A protective hose full of motor leads climbs a robot's column and ends beside the shoulder motor. This part holds its upper end. Distances are from an upright mounting face, heights from the two threads in it.

- Mounting face: two M8 threads, 40 mm apart, side by side.
- Hose: 44 mm across, hanging straight down from a screwed fitting. The fitting needs a 50.5 mm hole, hangs 44 mm below its seat, and has a nut 73 mm across corners on the other side.
- The housing below the mounting face stands out 25 mm beyond it, from height -14 down. The hose must clear it by at least 10 mm.
- The leads leave upward.
- Load: 150 N down, including a tug as the arm moves.
- 100 a year.

The hose must hang outside the housing and be held from above, which asks for a simple angle. It is laser-cut from 4 mm S235, 84 mm wide, and folded once.

The hole's centre is 70 mm from the mounting face, so the hose passes the housing with 23 mm to spare. The shelf is 112 mm long, which leaves more than 5 mm beyond the nut's corners on every free side. Its outer corners are rounded 30 mm so that nothing catches on them.

The shelf's underside is 56 mm above the screws. The fitting then ends 12 mm above their centres and clears the M8 heads.

The load bends the upright leg with 150 N x 70 mm = 10.5 N m. Across the screw holes 66 mm of width remains, and the stress is about 60 MPa, a quarter of the steel's yield.

CAD program (FreeCAD, mm):

```python
"""Hose arm.

x = 0 is the mounting face, and the arm reaches out along -x. z = 0 is that face's lower edge, 14 mm below the threads.
"""

import math
import FreeCAD as App
import Part
from FreeCAD import Vector

CLEARANCE = {3: 3.4, 4: 4.5, 5: 5.5, 6: 6.6, 8: 9, 10: 11, 12: 13.5, 16: 17.5, 20: 22}

LID_T = 28
ARM_SPOTS = [(-20, LID_T / 2), (20, LID_T / 2)]
HOSE_HOLE = 50.5
HOSE_ARM_T, HOSE_ARM_W, HOSE_ARM_Z, HOSE_ARM_L, HOSE_ARM_NOSE, HOSE_X = 4, 84, (2, 74), 112, 30, 70

# The section of a sheet folded along its outer points, inner radius t.
t = HOSE_ARM_T
bottom, top = HOSE_ARM_Z
y = -HOSE_ARM_W / 2
bend = Vector(-2 * t, y, top - 2 * t)
middle = Vector(math.sqrt(0.5), 0, math.sqrt(0.5))

outer_start = Vector(0, y, bottom)
outer_bend_start = Vector(0, y, bend.z)
outer_bend_end = Vector(bend.x, y, top)
outer_end = Vector(-HOSE_ARM_L, y, top)
inner_end = Vector(-HOSE_ARM_L, y, top - t)
inner_bend_end = Vector(bend.x, y, top - t)
inner_bend_start = Vector(-t, y, bend.z)
inner_start = Vector(-t, y, bottom)

section = Part.Wire([
    Part.LineSegment(outer_start, outer_bend_start).toShape(),
    Part.Arc(outer_bend_start, bend + middle * (2 * t), outer_bend_end).toShape(),
    Part.LineSegment(outer_bend_end, outer_end).toShape(),
    Part.LineSegment(outer_end, inner_end).toShape(),
    Part.LineSegment(inner_end, inner_bend_end).toShape(),
    Part.Arc(inner_bend_end, bend + middle * t, inner_bend_start).toShape(),
    Part.LineSegment(inner_bend_start, inner_start).toShape(),
    Part.LineSegment(inner_start, outer_start).toShape(),
])
arm = Part.Face(section).extrude(Vector(0, HOSE_ARM_W, 0))

nose = [e for e in arm.Edges
        if e.CenterOfMass.x < -HOSE_ARM_L + 0.01 and abs(e.CenterOfMass.y) > HOSE_ARM_W / 2 - 0.01]
arm = arm.makeFillet(HOSE_ARM_NOSE, nose)

holes = [Part.makeCylinder(HOSE_HOLE / 2, top, Vector(-HOSE_X, 0, 0))]
for spot_y, spot_z in ARM_SPOTS:
    holes.append(Part.makeCylinder(CLEARANCE[8] / 2, t, Vector(-t, spot_y, spot_z), Vector(1, 0, 0)))

result = arm.cut(holes)
Part.show(result)
```
